The front wheel of a three-wheeled sweeping robot hangs in a steered fork. I need its side member, two per machine, 400 a year.

Measure from the wheel's axis. The wheel is 260 mm in diameter and 80 mm wide. Spacers on the axle, 27 mm in diameter, bear on the members' inner faces, 48 mm either side of the wheel's centre plane, and an M10 bolt with a 16 mm hexagon clamps each from outside. Above sits a horizontal steel crown plate, 122 mm across and 72 mm fore and aft, its underside 140 mm up. It can be welded.

When the wheel is steered on the spot or scrubs a kerb, each member takes 520 N sideways at the axle. Vertical load reaches 2.6 kN on one side. It works in water and grit.

Sideways bending sizes this part; the vertical load hardly matters. I laser-cut it as a flat plate from 8 mm S235 and weld it under the crown, then powder coat the fork with the axle seats masked.

The plate tapers with the moment. At the crown it is 72 mm wide, the crown's full depth. Treated as a cantilever, it carries 520 N × 140 mm = 73 N m on 768 mm³, or 95 MPa against a yield of 235 MPa. At the axle it is about 42 mm wide, which leaves ample metal round the bolt: 2.6 kN over the net section is about 10 MPa.

A 10.5 mm hole takes the M10 bolt. The plate runs 20 mm below the axle and ends in 18 mm radii, so no corner catches on kerbs. With its inner face 48 mm out it clears the tyre by 8 mm, and its outer face leaves 5 mm of crown for the weld.

The model, in build123d:

```python
"""Fork leg. Z runs up from the floor, which lies 130 below the wheel's axis; X runs outward from the leg's inner face."""

import math
from build123d import *

def both(half):
    """A symmetric outline or pattern from its right half."""
    return [*half, *((-c[0], *c[1:]) for c in reversed(half) if c[0])]


WHEEL_D = 260
AXLE_Z = WHEEL_D / 2
FORK_THICK = 8
FORK_HALF = 36
CROWN_Z = (270, 282)
ADD = Mode.ADD
CUT = Mode.SUBTRACT


def across(axis, at=0):
    """The sketch plane square to an axis: (y, z) across X, (x, z) across Y, (x, y) across Z."""
    return {"X": Plane.YZ.offset(at), "Y": Plane.XZ.offset(-at), "Z": Plane.XY.offset(at)}[axis]


def way(axis):
    return Vector(*(float(axis == name) for name in "XYZ"))


def outline(corners, plane=Plane.XY):
    """A face from corners (u, v), or (u, v, radius) where a corner is rounded."""
    points, marks = [Vector(*c[:2]) for c in corners], []
    for k, p in enumerate(points):
        radius = corners[k][2] if len(corners[k]) > 2 else 0
        back, on = (points[k - 1] - p).normalized(), (points[(k + 1) % len(points)] - p).normalized()
        if radius:
            half = math.radians(back.get_angle(on)) / 2
            reach = radius / math.tan(half)
            marks.append((p + back * reach, p + (back + on).normalized() * radius * (1 / math.sin(half) - 1), p + on * reach))
        else:
            marks.append((p,))
    edges = []
    for here, after in zip(marks, marks[1:] + marks[:1]):
        if len(here) == 3:
            edges.append(Edge.make_three_point_arc(*here))
        if (after[0] - here[-1]).length > 1e-6:
            edges.append(Edge.make_line(here[-1], after[0]))
    return plane * Face(Wire(edges))


def prism(axis, corners, start, end, mode=ADD):
    extrude(outline(corners, across(axis, start)), end - start, way(axis), mode=mode)


def rods(axis, spots, diameter, start, end, mode=ADD):
    extrude([across(axis, start) * Pos(*spot) * Face(Wire.make_circle(diameter / 2)) for spot in spots], end - start, way(axis), mode=mode)


def holes(axis, spots, diameter, start, end):
    rods(axis, spots, diameter, start, end, CUT)


with BuildPart() as leg:
    prism("X", both([(19, AXLE_Z - 20, 18), (FORK_HALF, CROWN_Z[0])]), 0, FORK_THICK)
    holes("X", [(0, AXLE_Z)], 10.5, 0, FORK_THICK)

result = leg.part
```
